This is the left half of a jumping toy robot's housing, 50,000 a year, closing at x = 0 on a right half that already holds motor, gears and battery tray and offers five bosses for 2.2 mm tapping screws and two 2 mm dowels. In mm, with y back and z up from the ankle axis, it supports two 2 mm gear pins that reach x = 12 at (−0.6, 51.8) and (6.6, 73.6), and an 8.4 mm journal at (0, 63.4) with its thrust face at x = 10.2; the motor is 20.1 wide, and the cells reach x = 15.9 and y = −21.8. Outside, a leg 5.4 thick with its inner face at x = 13.8 slides 13 mm, its 10 mm slot guided and stopped at (0, 25.5), where two rubber bands at x = 25.1 to 27.6 pull up with 5.5 N. Both halves together carry the head, whose 13.4 by 9.2 mm socket opens at z = 84.4. A battery cover closes the box in front of y = −16.8 and above z = 25.3, and its screw, at x = 0 and z = 75.1, runs into a nut in the tray. A switch knob 2.6 mm square slides in the floor at y = −11.8 and reaches x = 2.8.

Pins, journal and leg guide all point along x, so the shell is moulded in ABS and drawn that way, with walls of 1.2 mm.

The leg guide is a hollow tube, 9.6 mm across at the leg, that runs out to x = 29.7 to hold the bands as well. Their 5.5 N at 14 mm from the root makes about 1 MPa, so the blow at the end of the leg's travel matters more than the steady pull. Bosses and two narrow rails end at x = 13.5, which leaves the leg 0.3 mm and little surface to rub on. The screw heads are sunk below that level.

This half closes blind over parts that already stand in the other one. Its pin bores are therefore loose, at 2.06 mm, and pins, dowels and journal each meet a funnel. The journal runs in a plain 8.6 mm bore. Inside, ribs grip the motor's two ends and back the battery tray.

CAD program (CadQuery, mm):

```python
"""Left shell."""

import cadquery as cq
from math import cos, radians, sin, tan

DRAFT = 0.6
SEAT_DRAFT = 0.55  # in bores and on plugs
WALL = 1.2
LEAD_IN = 0.4
FIT = 0.1  # a side, on plugs and bearings
PLAY = 0.2  # end play of gears, room round the switch knob and past the pins' ends
LEG_X = 16.5
PEG_END = 29.7
TUBE_Z, TUBE_R, TUBE_BORE_R = 25.5, 4.8, 3.1
CAM_Z = 63.4
CASE_X, CASE_BOTTOM, CASE_TOP, NECK_Y, CHIN_Y, CASE_R, CASE_EDGE_R = 11.6, 13.9, 83.8, -14.5, -16.6, 3, 2.4
CASE_BACK = 17.5
CASE_IN = CASE_X - WALL
PAD_X, RAIL_Y, RAIL_W = 13.5, 7.3, 1  # the bosses and rails that the legs slide on
TUBE_FOOT_R, TUBE_FOOT_T = 7, 0.9
BOX_Y, BOX_R, BOX_FLAT, BOX_BOTTOM, BOX_TOP, BOX_END_R, BOX_WALL = -16.5, 6.5, 10.7, 19.3, 78.4, (5, 6), 1.2
SEAM_Y, SEAM_Z, SEAM_R = -16.8, 25.3, 3
PLUG_X, PLUG_Y, PLUG_H, PLINTH_Y = 6.65, 4.5, 8, 5.9
LUG_X, LUG_T, LUG_W, LUG_RIB, LUG_BOTTOM = 4.7, 2.5, 7.4, 1.8, 5.5
FRONT_SCREWS = [(-RAIL_Y, z) for z in (17.2, 47.6, 78.4)]
BACK_SCREWS = [(14, z) for z in (17.5, 62)]
SCREWS = FRONT_SCREWS + BACK_SCREWS
SCREW_D = 2.2
SCREW_SEAT = 11.3
HEAD_ROOM_R = 2.25
BOSS_R = 2.2
PAD_R = 3.2
WEB = 1.8
DOWELS = [(-1.6, 16.8), (-1.8, 80.8)]
DOWEL_R = 1
RIB, TRAY_RIBS, BAFFLE_Z, BUTTRESS_Y = 1, [(28, 32), (38, 42), (52, 57), (68.5, 70.5)], 44, -16.3
COVER_SCREW_Z = 75.1
NECK_BOTTOM = 84.4
MODULE = 0.7
FINE_MODULE = 0.5
WORM_D = 5
WORM_WHEEL = 19
FIRST = (11, 36)
LAST = (10, 25)
CLOSE = 0.1  # the centres stand closer by the play that the load takes up
FIRST_AT, THIRD_AT = 267, 57  # where the pins stand round the cam shaft
FIRST_CENTRES, CENTRES = FINE_MODULE * sum(FIRST) / 2 - CLOSE, MODULE * sum(LAST) / 2 - CLOSE
PIN_1 = (FIRST_CENTRES * cos(radians(FIRST_AT)), CAM_Z + FIRST_CENTRES * sin(radians(FIRST_AT)))
PIN_2 = (CENTRES * cos(radians(THIRD_AT)), CAM_Z + CENTRES * sin(radians(THIRD_AT)))
FIRST_X = (1.2, -1.2, -3.2, -6.1)
THIRD_X = (-3.2, 1.4, 1.4, 9.4)
PIN_D, PIN_L, PIN_BOSS_R, PIN_PAD_R, LAND = 2, 24, 2, 2.4, 6.5
JOURNAL_R = 4.2
MOTOR_Y, MOTOR_Z = PIN_1[0] + (FINE_MODULE * WORM_WHEEL + WORM_D) / 2 - CLOSE, 45.7
MOTOR_FLATS = 15.1
MOTOR_L = 25
MOTOR_NOSE_R = 3.1
MOTOR_TAIL_R = 5
SWITCH_Y = -11.8
SWITCH_Z = 16.4
KNOB = 2.6
THROW = 3
CELL_L = 44.3
TRAY_Z = 48.7
FLOOR_Y = -11.1
FLOOR_T = 1.2
END_WALL = 1.1
TRAY_BACK = FLOOR_Y + FLOOR_T
STRIP_T = 0.3
STUD_H = 0.6
SPRING_L = 3
BAY = (CELL_L + SPRING_L + STUD_H) / 2 + STRIP_T


def side(x):
    """The place of a sketch across the robot at x; its axes are y and z."""
    return cq.Location(cq.Plane.named("YZ", (x, 0, 0)))


def outline_of(corners, inset=0):
    """A convex polygon drawn in by the inset; each corner is given with its radius."""
    points = [cq.Vector(a, b) for a, b, _ in corners]
    bends = []
    for before, at, after, (_, _, radius) in zip(points[-1:] + points[:-1], points, points[1:] + points[:1], corners):
        come, go = (at - before).normalized(), (after - at).normalized()
        inward = (go - come) * (1 / come.cross(go).Length)
        corner = at + inward * inset
        if radius:
            arm = inward * (radius - inset)  # from the corner to the centre of its arc
            middle = corner + arm - arm.normalized() * (radius - inset)
            bends.append([corner + come * arm.dot(come), middle, corner + go * arm.dot(go)])
        else:
            bends.append([corner])
    edges = []
    for last, bend in zip(bends[-1:] + bends[:-1], bends):
        edges.append(cq.Edge.makeLine(last[-1], bend[0]))
        if len(bend) > 1:
            edges.append(cq.Edge.makeThreePointArc(*bend))
    return cq.Wire.assembleEdges(edges)


def drawn(place, corners, height, angle=DRAFT):
    """A polygon extruded along its normal with draft: it narrows on the way, or widens if the angle is negative."""
    end = outline_of(corners, abs(height) * tan(radians(angle)))
    return cq.Solid.makeLoft([outline_of(corners), end.moved(cq.Location((0, 0, height)))], True).moved(place)


def oblong(a0, a1, b0, b1, radius=0):
    return [(a0, b0, radius), (a1, b0, radius), (a1, b1, radius), (a0, b1, radius)]


def discs(x, centres, radius, height, angle=DRAFT):
    """Discs at x, extruded along x with draft."""
    end = radius - abs(height) * tan(radians(angle))
    radii = (radius, end) if height > 0 else (end, radius)
    cones = [cq.Solid.makeCone(*radii, abs(height), cq.Vector(y, z, min(height, 0))) for y, z in centres]
    return cq.Compound.makeCompound(cones).moved(side(x))


def funnel(x, centres, radius):
    """The lead-in of bores that open at x and run outward along it."""
    return cq.Compound.makeCompound([
        cq.Solid.makeCone(radius + LEAD_IN, radius - 0.3, LEAD_IN + 0.3, cq.Vector(x, y, z), cq.Vector(1, 0, 0))
        for y, z in centres
    ])


def meeting(body, *parts):
    """The edges of a body along which the given parts of it meet."""

    def on_all(edge):
        point = cq.Vertex.makeVertex(*edge.positionAt(0.5).toTuple())
        return all(part.Shells()[0].distance(point) < 0.001 for part in parts)

    return body.edges().filter(on_all)


def gear_case(inset=0):
    """The left half of the gear case, or of the room in it."""
    r = CASE_R - inset
    corners = [
        (CHIN_Y + inset, CASE_BOTTOM + inset, r),
        (CASE_BACK - inset, CASE_BOTTOM + inset, r),
        (CASE_BACK - inset, CASE_TOP - inset, r),
        (NECK_Y + inset, CASE_TOP - inset, r),
    ]
    case = cq.Workplane(obj=drawn(side(0), corners, CASE_X - inset))
    return case.faces(">X").edges().fillet(CASE_EDGE_R - inset)


def battery_box(inset=0):
    """The left half of the battery box, or of the room in it: flat over the middle cell, round about the outer one."""
    r, low, high = BOX_R - inset, BOX_BOTTOM + inset, BOX_TOP - inset
    low_r, high_r = BOX_END_R[0] - inset, BOX_END_R[1] - inset
    section = [(BOX_Y - r, low, low_r), (BOX_Y + r, low, low_r), (BOX_Y + r, high, high_r), (BOX_Y - r, high, high_r)]
    half = [(BOX_Y - r, low, low_r), (BOX_Y, low, 0), (BOX_Y, high, 0), (BOX_Y - r, high, high_r)]
    bulge = cq.Solid.revolve(outline_of(half), [], 180, cq.Vector(BOX_Y, 0, 0), cq.Vector(BOX_Y, 1, 0))
    return cq.Workplane(obj=drawn(side(BOX_FLAT), section, -BOX_FLAT, -DRAFT)).union(bulge.moved(side(BOX_FLAT)))


def cover_opening():
    """What the cover takes of the battery box's left half."""
    return drawn(side(0), oblong(BOX_Y - 3 * BOX_R, SEAM_Y, SEAM_Z, BOX_TOP + 2 * SEAM_R, SEAM_R), 3 * BOX_FLAT, -DRAFT)


def shell_room():
    """The room in one shell, with the hollow of the head plug and the slot for the switch."""
    hollow = oblong(WALL - PLUG_Y, PLUG_Y - WALL, CASE_TOP, CASE_TOP + PLUG_H - WALL, 0.5)
    slot = oblong(SWITCH_Y - KNOB / 2 - PLAY, SWITCH_Y + KNOB / 2 + PLAY, CASE_BOTTOM - 1, SWITCH_Z)
    # way for the tray's screw post
    way = cq.Workplane("XZ", origin=(0, BOX_Y + 1, COVER_SCREW_Z)).circle(2.1).extrude(-4)
    return (
        gear_case(WALL)
        .union(battery_box(BOX_WALL))
        .union(drawn(side(0), hollow, PLUG_X - WALL))
        .union(drawn(side(0), slot, (KNOB + THROW) / 2 + PLAY))
        .union(way)
    )


def head_plug():
    """The plug that carries the head: it tapers upward, and sideways from the seam."""
    x, y, ridge = PLUG_X, PLUG_Y, PLUG_X * tan(radians(DRAFT))
    corners = [(x, -y, 0), (x, y, 0), (0, y + ridge, 0), (-x, y, 0), (-x, -y, 0), (0, -y - ridge, 0)]
    return drawn(cq.Location((0, 0, CASE_TOP - 1)), corners, PLUG_H + 1, SEAT_DRAFT)


def from_wall(corners, x):
    """A rib inside a shell, drawn at its free end x and growing toward the side wall."""
    return drawn(side(x), corners, CASE_IN + 0.6 - x, -DRAFT)


def bosses_from_wall(centres, radius, x):
    """Bosses inside a shell, drawn like the ribs."""
    return discs(x, centres, radius, CASE_IN + 0.6 - x, -DRAFT)


def shell_body():
    """What both shells share, drawn as the left one."""
    left = cq.Workplane().box(2 * PLUG_X, 4 * PLUG_Y, 2 * CASE_TOP, centered=(False, True, False))
    plug = cq.Workplane(obj=head_plug()).faces(">Z").edges().chamfer(0.6).intersect(left)
    # takes the limbs of the other robots of the series
    lug_outline = oblong(-LUG_W / 2, LUG_W / 2, LUG_BOTTOM, CASE_BOTTOM + WALL + 2, 2)
    lug = cq.Workplane(obj=drawn(side(LUG_X), lug_outline, LUG_T)).faces(">X").edges().fillet(0.6)
    lug_rib_outline = oblong(-1, 1, LUG_BOTTOM + 1.2, CASE_BOTTOM + WALL + 2, 0.8)

    case, box = gear_case(), battery_box()
    shell = (
        meeting(case.union(box), case.val(), box.val())
        .filter(lambda e: e.positionAt(0.5).x > 0.1)
        .fillet(1.2)
    )
    for y, z in SCREWS:
        pad = discs(PAD_X, [(y, z)], PAD_R, CASE_X - CASE_EDGE_R - PAD_X, -DRAFT)
        joined = shell.union(pad)
        if (y, z) in FRONT_SCREWS[::2]:  # the middle one stands against the battery box
            joined = (
                meeting(joined, shell.val(), pad)
                .filter(lambda e: z > CAM_Z or e.positionAt(0.5).x > CASE_X - FIT)
                .fillet(0.8)
            )
        shell = joined
    for y in (-RAIL_Y, RAIL_Y):
        rail = oblong(y - RAIL_W / 2, y + RAIL_W / 2, FRONT_SCREWS[0][1], FRONT_SCREWS[-1][1], 0.4)
        shell = shell.union(drawn(side(PAD_X), rail, CASE_IN - PAD_X, -DRAFT))
    tube_r = TUBE_R + (LEG_X - CASE_IN) * tan(radians(DRAFT))
    shell = (
        shell.union(discs(PAD_X - PLAY, [PIN_1, PIN_2], PIN_PAD_R, CASE_IN - PAD_X + PLAY, -DRAFT))
        .union(drawn(side(0), oblong(-PLINTH_Y, PLINTH_Y, CASE_TOP - 1, NECK_BOTTOM), PLUG_X + FIT))
        .union(plug)
        .union(lug)
        .union(drawn(side(LUG_X + 1), lug_rib_outline, -1 - LUG_RIB))
        .union(discs(PAD_X, [(0, CAM_Z)], JOURNAL_R + 1.6, CASE_IN - PAD_X, -DRAFT))
        .union(discs(CASE_X + TUBE_FOOT_T, [(0, TUBE_Z)], TUBE_FOOT_R, -TUBE_FOOT_T - 0.5, -DRAFT))
        .union(discs(CASE_IN, [(0, TUBE_Z)], tube_r, PEG_END - CASE_IN))
        .cut(discs(PEG_END, [(0, TUBE_Z)], TUBE_BORE_R, CASE_X - PEG_END))
    )
    shell = shell.faces(">X").edges(cq.selectors.RadiusNthSelector(-1)).fillet(0.5)
    shell = shell.cut(shell_room()).cut(cover_opening())

    # screw bosses, the seats of motor and tray, and the rib that shuts in the nut
    shell = shell.union(bosses_from_wall(SCREWS, BOSS_R, 0))
    webs = [  # webs join the back bosses to the walls
        from_wall(oblong(y - WEB, CASE_BACK, low, z + WEB), 0)
        for (y, z), low in zip(BACK_SCREWS, (CASE_BOTTOM, BACK_SCREWS[1][1] - WEB))
    ]
    shell = shell.union(gear_case(WALL / 2).intersect(cq.Compound.makeCompound(webs)))
    tray_seat = oblong(TRAY_BACK + FIT, TRAY_BACK + FIT + 1.5, COVER_SCREW_Z - 1.6, COVER_SCREW_Z + 2.4)
    shell = shell.union(from_wall(tray_seat, 1.3))
    for z, t, r in ((MOTOR_Z + 0.15, RIB, MOTOR_NOSE_R), (MOTOR_Z - MOTOR_L - 0.15, -1.3, MOTOR_TAIL_R)):
        seat = from_wall(oblong(MOTOR_Y - r - 1.2, CASE_BACK - WALL + 0.5, *sorted((z, z + t))), 0)
        motor = cq.Workplane(origin=(0, MOTOR_Y, z)).cylinder(4, r + FIT / 2)
        shell = shell.union(cq.Workplane(obj=seat).cut(motor))
    # the baffle keeps the motor from turning, and the slack of its leads out of the gears
    flat, (y, z) = MOTOR_Y - MOTOR_FLATS / 2 - PLAY, FRONT_SCREWS[1]
    baffle = [(y, z - 1.5, 0), (flat, BAFFLE_Z, 0), (flat, BAFFLE_Z + RIB, 0), (y, z - 1.5 + RIB, 0)]
    shell = shell.union(from_wall(baffle, 0))
    for low, high in TRAY_RIBS:
        shell = shell.union(from_wall(oblong(TRAY_BACK + FIT, TRAY_BACK + FIT + RIB, low, high), CASE_IN - 1.8))
    shell = shell.union(buttresses())
    journal = cq.Solid.makeCylinder(
        JOURNAL_R + FIT, PAD_X - CASE_IN, cq.Vector(CASE_IN, 0, CAM_Z), cq.Vector(1, 0, 0)
    )
    return shell.cut(journal).cut(funnel(CASE_IN, [(0, CAM_Z)], JOURNAL_R + FIT))


def buttresses():
    """The ribs behind the tray's end walls, which lead the push of the cells' springs into the housing"""
    reach = BAY + END_WALL + 0.15
    ribs = [
        drawn(side(x), oblong(BUTTRESS_Y, BUTTRESS_Y + 0.9, low, high), BOX_FLAT + BOX_R - x, -SEAT_DRAFT)
        for x, low, high in ((0, BOX_BOTTOM, TRAY_Z - reach), (2.4, TRAY_Z + reach, BOX_TOP))
    ]
    return battery_box(BOX_WALL / 2).intersect(cq.Compound.makeCompound(ribs))


def pin_bore(at, x, diameter, floor):
    """The parts of a blind bore: a straight land at the floor, draft above it, and a funnel at the mouth"""
    land = min(floor - x, LAND)
    parts = [cq.Solid.makeCylinder(diameter / 2, land, cq.Vector(floor - land, *at), cq.Vector(1, 0, 0))]
    if land < floor - x:
        parts.append(discs(floor - land, [at], diameter / 2, x - floor + land, -SEAT_DRAFT))
    parts.append(funnel(x, [at], diameter / 2 + FIT / 2))
    return parts


def make_left_shell():
    """It closes over pins, dowels and journal, each of which finds a funnel."""
    pins = list(zip((PIN_1, PIN_2), (FIRST_X[0] + PLAY, THIRD_X[-1] + PLAY)))
    shell = shell_body()
    for at, x in pins:
        shell = shell.union(bosses_from_wall([at], PIN_BOSS_R, x))
    for at, x in pins:
        for part in pin_bore(at, x, PIN_D + 0.06, PIN_L / 2 + PLAY):
            shell = shell.cut(part)
    return (
        shell.cut(discs(SCREW_SEAT, SCREWS, HEAD_ROOM_R, PAD_X - SCREW_SEAT, -DRAFT))
        .cut(discs(SCREW_SEAT, SCREWS, SCREW_D / 2 + FIT, -SCREW_SEAT, -SEAT_DRAFT))
        .union(bosses_from_wall(DOWELS, PIN_BOSS_R, 0))
        .cut(discs(0, DOWELS, DOWEL_R + FIT, CASE_IN, SEAT_DRAFT))
        .cut(funnel(0, DOWELS, DOWEL_R + FIT))
    )


result = make_left_shell()
```
